- One side of a robot's elbow fork. It holds the elbow reducer and its motor.
- Datum: elbow axis on the inner face; distances run towards the shoulder (mm).
- Upper arm: M4 threads at 160.5 (±19, ±28.5), 132 (±29.5) and 110 (±28); 4 mm dowels at 121 (±29.5).
- Reducer: 60 mm across, seated 11 mm deep, twelve M3 on a 54 mm circle. Its input cap has a 44 mm pilot and enters from outside.
- Motor: axis at 117, 40 mm square, 30 mm pilot, M4 on a 46 mm circle, seated 11 mm deep; slides ±1.5.
- Belt cover outside: six M3 screws, three on 35 mm radius about the axis, three on 37.5 mm about a point at 120.
- A forearm lug swings up to 4 mm past the inner face, at 62.5 and 43.5 to the front.
- 37 N m peak. Grease must stay in.
- Yearly need: 400.

Nearly everything here is a pocket or a hole from one of two flat faces, so I mill it from 20 mm plate of 6061, faced on both sides to 18 mm. A casting would need the same cuts and a pattern as well.

The 18 mm splits into 11 mm of pocket and a 7 mm wall. The reducer and motor sink into the pocket, which keeps the elbow narrow, and the wall carries both. The motor's pocket is 3 mm longer than the motor needs, and its holes are slots, for the belt's tension.

The input cap's bore has a groove for an O-ring. Four of the twelve reducer screws are counterbored below the cap, so the reducer stays fixed when the cap is off.

Eight M4 screws clamp the lower end. One dowel has a round hole and the other a slot that points at it, so their distance need not match. A round relief, 32 mm across and 4.5 mm deep, lets the lug pass. A further pocket only saves weight.

CAD program (FreeCAD, mm):

```python
"""Drive cheek. x runs from the shoulder axis to the elbow axis at x = 260, and z to the arm's back; the inner face is at y = -38, the outer at y = -56."""

import math
import FreeCAD as App
import Part
from FreeCAD import Vector

UPPER_ARM = 260  # shoulder axis to elbow axis
LEAD_IN = 0.5
DOWEL_PLAY = 0.5  # a dowel that only clocks a piece lies in a slot that is SLIP wider, with this much room at each end
SLIP = 0.03  # a pilot is this much under its bore
PLAY = 0.4  # and this much where another part centres the piece
GLAND = 1.35, 0.8  # width and depth for an O-ring of 1 mm cord
PITCH = {2: 0.4, 2.5: 0.45, 3: 0.5, 4: 0.7, 5: 0.8, 6: 1, 8: 1.25}
CLEAR = {2: 2.4, 2.5: 2.9, 3: 3.4, 4: 4.5, 5: 5.5, 6: 6.6, 8: 9}
COUNTERBORE = {2.5: 5, 3: 6.5, 4: 8}
SLIDE = 1.5  # each motor slides this far either way to tension its belt
ARM_Y = 38
PLATE_Y, PLATE_START, PLATE_BEVEL = 56, 78, 15  # the two cheek plates of the elbow fork
PLATE_SCREWS = [(99.5, 19), (99.5, 28.5), (128, 29.5), (150, 28)]
PLATE_DOWEL = (139, 29.5)
LUG_WAY_AT, LUG_WAY_D, LUG_WAY_DEPTH = (197.5, -43.5), 32, 4.5  # lets the forearm's lug by inside both cheeks when the elbow is folded
LOW_LOBE_X = 140
LOW_LOBE = 41
TOP_LOBE = 38.5

# each face's y, and the way into the plate from it
OUTER = -PLATE_Y, 1
INNER = -ARM_Y, -1


def ring(count, pcd, start=0):
    return [polar(pcd / 2, start + 360 * k / count) for k in range(count)]


def polar(r, degrees, x=0, y=0):
    return x + r * math.cos(math.radians(degrees)), y + r * math.sin(math.radians(degrees))


GEAR = dict(od=60, pilot=44, m=3, holes=ring(12, 54, 15), face=49)
INPUT_WALL = 7
OWN_SCREW = 6, 3.8  # counterbore and grip of the four screws that hold a reducer when its cap is off
MOTOR = dict(frame=40, pilot=30, pcd=46, m=4)
BELT = 30, 24, 105
BELT_PITCH = 3


def pitch_radius(teeth):
    return teeth * BELT_PITCH / (2 * math.pi)


def centres():
    """Distance between the pulleys that the belt's length gives."""
    r1, r2, span = pitch_radius(BELT[0]), pitch_radius(BELT[1]), 100
    for _ in range(8):
        a = math.asin((r1 - r2) / span)
        span = (BELT[2] * BELT_PITCH - r1 * (math.pi + 2 * a) - r2 * (math.pi - 2 * a)) / (2 * math.cos(a))
    return span


J3_MOTOR_X = UPPER_ARM - centres()


def on(x, points):
    return [(x + a, b) for a, b in points]


def both(points):
    return [(a, side * b) for a, b in points for side in (1, -1)]


def mirrored(half):
    """A whole outline from its lower half, given from left to right."""
    return half + [(x, -y, r) for x, y, r in half[::-1] if y]


def oblong(x0, x1, y0, y1, r):
    return [(x0 + r, y0 + r, r), (x1 - r, y0 + r, r), (x1 - r, y1 - r, r), (x0 + r, y1 - r, r)]


ELBOW_FLANK = [(152, 58.5, 100), (208, -155, -120), (UPPER_ARM, 0, TOP_LOBE)]
ELBOW_COVER_SCREWS = [polar(r - 3.5, a, x) for x, r, ways in ((LOW_LOBE_X, LOW_LOBE, (96, 180, 264)), (UPPER_ARM, TOP_LOBE, (-94, 0, 94))) for a in ways]


def outline(circles, y, inset=0):
    """The face inside circles joined by tangents, taken anticlockwise and shrunk by inset."""
    rounds = [(Vector(cx, y, cz), r - inset) for cx, cz, r in circles]
    pairs = list(zip(rounds, rounds[1:] + rounds[:1]))
    ways = [math.atan2((b - a).z, (b - a).x) - math.acos((ra - rb) / (b - a).Length) for (a, ra), (b, rb) in pairs]
    edges = []
    for k, ((a, ra), (b, rb)) in enumerate(pairs):
        sweep = (ways[k] - ways[k - 1]) % math.tau if ra > 0 else -((ways[k - 1] - ways[k]) % math.tau)
        rim = [Vector(math.cos(t), 0, math.sin(t)) for t in (ways[k] - sweep, ways[k] - sweep / 2, ways[k])]
        edges.append(Part.Arc(*[a + way * ra for way in rim]).toShape())
        edges.append(Part.LineSegment(a + rim[2] * ra, b + rim[2] * rb).toShape())
    return Part.Face(Part.Wire(edges))


def slab(circles, y0, y1, inset=0):
    """A side view, extruded across the arm."""
    return outline(circles, y0, inset).extrude(Vector(0, y1 - y0, 0))


def cutter(face, places, steps):
    """Round tools for each place: (diameter, depth) from the mouth inward."""
    y, way = face
    tools = []
    for x, z in places:
        for (d0, start), (d1, end) in zip(steps, steps[1:]):
            if end == start:
                continue
            base, direction = Vector(x, y + way * start, z), Vector(0, way, 0)
            if d0 == d1:
                tools.append(Part.makeCylinder(d0 / 2, end - start, base, direction))
            else:
                tools.append(Part.makeCone(d0 / 2, d1 / 2, end - start, base, direction))
    return tools


def drill(face, places, d, depth):
    return cutter(face, places, [(d, 0), (d, depth)])


def tap(face, places, m, depth):
    """A thread at its major diameter; its core is drilled two pitches deeper."""
    core, end = round(m - PITCH[m], 2), depth + 2 * PITCH[m]
    return cutter(face, places, [(m, 0), (m, depth), (core, depth), (core, end), (0, end + 0.18 * core)])


def bore(face, places, d, depth):
    """A seat with its lead-in."""
    return cutter(face, places, [(d + 2 * LEAD_IN, 0), (d, LEAD_IN), (d, depth)])


def dowel_hole(face, places, d, depth):
    core = round(d - 0.2, 1)
    return cutter(face, places, [(d, 0), (d, depth), (core, depth), (core, depth + 1), (0, depth + 1 + 0.18 * core)])


def dowel_slot(place, d, depth):
    """It points at the dowel that centres the piece, so that their distance need not match."""
    x, z = place
    return [slab([(x, z + side * DOWEL_PLAY, (d + SLIP) / 2) for side in (-1, 1)], -ARM_Y - depth, -ARM_Y)]


def counterbore(places, m, grip):
    """Room for a screw from the outer face: grip under its head."""
    thick = PLATE_Y - ARM_Y
    return cutter(OUTER, places, [(COUNTERBORE[m], 0), (COUNTERBORE[m], thick - grip), (CLEAR[m], thick - grip), (CLEAR[m], thick)])


def slot(places, width, depth):
    """A slot in which a motor slides."""
    return [slab([(x - SLIDE, z, width / 2), (x + SLIDE, z, width / 2)], -PLATE_Y, -PLATE_Y + depth) for x, z in places]


def cap_seat(x):
    """The way for an input cap, which the reducer centres, with the gland that seals it and the reducer's screw holes."""
    pilot, wall, (wide, deep), (head, grip) = GEAR["pilot"], INPUT_WALL, GLAND, OWN_SCREW
    tools = cutter(OUTER, [(x, 0)], [(pilot + 2 * wide, 0), (pilot + 2 * wide, deep), (pilot + PLAY, deep), (pilot + PLAY, wall)])
    tools += drill(OUTER, on(x, GEAR["holes"]), CLEAR[GEAR["m"]], wall)
    tools += drill(OUTER, on(x, GEAR["holes"][1::3]), head, wall - grip)
    return tools


PLATE_DOWEL_DEPTH = 6.5


def cheek_plate():
    """What the two plates of the elbow fork have in common."""
    plate = slab(mirrored([(PLATE_START + 6, -25.5, 6), (LOW_LOBE_X, -0.01, LOW_LOBE), *ELBOW_FLANK]), -PLATE_Y, -ARM_Y, -0.5)
    bevel = [(PLATE_START + PLATE_BEVEL, PLATE_Y), (PLATE_START - 2, PLATE_Y), (PLATE_START - 2, PLATE_Y - PLATE_BEVEL - 2)]
    corners = [Vector(x, -y, -50) for x, y in bevel]
    tools = [Part.Face(Part.makePolygon(corners + corners[:1])).extrude(Vector(0, 0, 100))]
    tools += drill(INNER, [LUG_WAY_AT], LUG_WAY_D, LUG_WAY_DEPTH)
    tools += counterbore(both(PLATE_SCREWS), 4, 12)
    first, second = both([PLATE_DOWEL])
    tools += dowel_slot(first, 4, PLATE_DOWEL_DEPTH)
    tools += dowel_hole(INNER, [second], 4, PLATE_DOWEL_DEPTH)
    tools += tap(OUTER, ELBOW_COVER_SCREWS, 3, 6.5)
    for tool in tools:
        plate = plate.cut(tool)
    return plate


half = MOTOR["frame"] / 2 + 0.5
cheek = cheek_plate()
tools = bore(INNER, [(UPPER_ARM, 0)], GEAR["od"] + SLIP, GEAR["face"] - ARM_Y)
tools.append(slab(oblong(J3_MOTOR_X - half - SLIDE, J3_MOTOR_X + half + SLIDE, -half, half, 4.2), -GEAR["face"], -ARM_Y))
tools.append(slab(oblong(170, 222, -24, 24, 8.5), -GEAR["face"], -ARM_Y))  # lightening
tools += cap_seat(UPPER_ARM)
tools += slot([(J3_MOTOR_X, 0)], MOTOR["pilot"] + 0.2, INPUT_WALL)
tools += slot(on(J3_MOTOR_X, ring(4, MOTOR["pcd"], 45)), CLEAR[MOTOR["m"]], INPUT_WALL)
for tool in tools:
    cheek = cheek.cut(tool)

result = cheek.removeSplitter()
Part.show(result)
```
